One rubber part seals two valves in a radiator cap: the large one on the neck's seat, and a small return valve inside it. Heights are from the metal floor that carries the part, positive toward the radiator.

- Floor: 28.5 mm across, rounded off outside 25.5 mm, with a round-cornered central recess 0.8 mm deep, 12.6 mm wide at the top and narrowing at 45° to 11.0 mm.
- A 5.1 mm tube runs through the centre. Its 8 mm head clamps the part, with its face at 1.3.
- Neck seat: a 23 mm circle, meeting the part at about 1.5, with 46 N.
- Return valve: a bead 12.8 mm across, meeting a level face at 1.7, with up to 17 N.
- Neck bore: 30 mm.
- Glycol and water, -40 to 130 °C, 125 kPa.
- Quantity: 500,000 a year.

The recess and the two sealing heights call for a shaped part, so it is compression moulded in EPDM, which stands hot glycol. The mould parts at the back edge and keeps flash off the sealing faces.

The body is 1.7 mm thick and 27 mm across. Its face is level out to 18 mm for the return valve's bead, then falls at about 8° toward a rounded edge, which leaves 1.49 mm at the 23 mm seat circle.

A boss fills the recess and centres the part. It also makes the clamped rubber 2.5 mm thick, so the head's 0.4 mm of squeeze is 16%; on the 1.7 mm body alone it would be 24%. The 5.5 mm bore leaves 0.2 mm a side round the tube, where the squeezed rubber can bulge.

CAD program (OpenSCAD, mm):

```openscad
// Lower gasket.

$fn = 96;

SINK_H = 0.8;
LOWER_T = 1.7;
LOWER_D = 27;
LOWER_FLAT_D = 20;
LOWER_DROP = 0.5;
LOWER_R = 0.7;
LOWER_BORE = 5.5;
LOWER_BOSS_D = 10.8;

rim = [LOWER_D / 2, LOWER_T - LOWER_DROP];
flat_edge = [LOWER_FLAT_D / 2, LOWER_T];

// Arc of radius r that rounds the corner p between the points a and b.
function fillet(a, p, b, r) =
    let (
        u = (a - p) / norm(a - p),
        v = (b - p) / norm(b - p),
        half_angle = acos(u * v) / 2,
        c = p + (u + v) / norm(u + v) * r / sin(half_angle),
        from = p + u * r / tan(half_angle) - c,
        to = p + v * r / tan(half_angle) - c,
        a0 = atan2(from[1], from[0]),
        a1 = atan2(to[1], to[0]),
        n = ceil($fn * abs(a1 - a0) / 360)
    )
    [for (i = [0:n]) let (t = a0 + (a1 - a0) * i / n) c + r * [cos(t), sin(t)]];

module half() {
    polygon(concat(
        [
            [LOWER_BORE / 2, -SINK_H],
            [LOWER_BOSS_D / 2, -SINK_H],
            [LOWER_BOSS_D / 2 + SINK_H, 0],
            [LOWER_D / 2, 0]
        ],
        fillet([LOWER_D / 2, 0], rim, flat_edge, LOWER_R),
        fillet(rim, flat_edge, [LOWER_BORE / 2, LOWER_T], LOWER_D / 2),
        [[LOWER_BORE / 2, LOWER_T]]
    ));
}

module gasket() {
    rotate_extrude() half();
}

gasket();
```
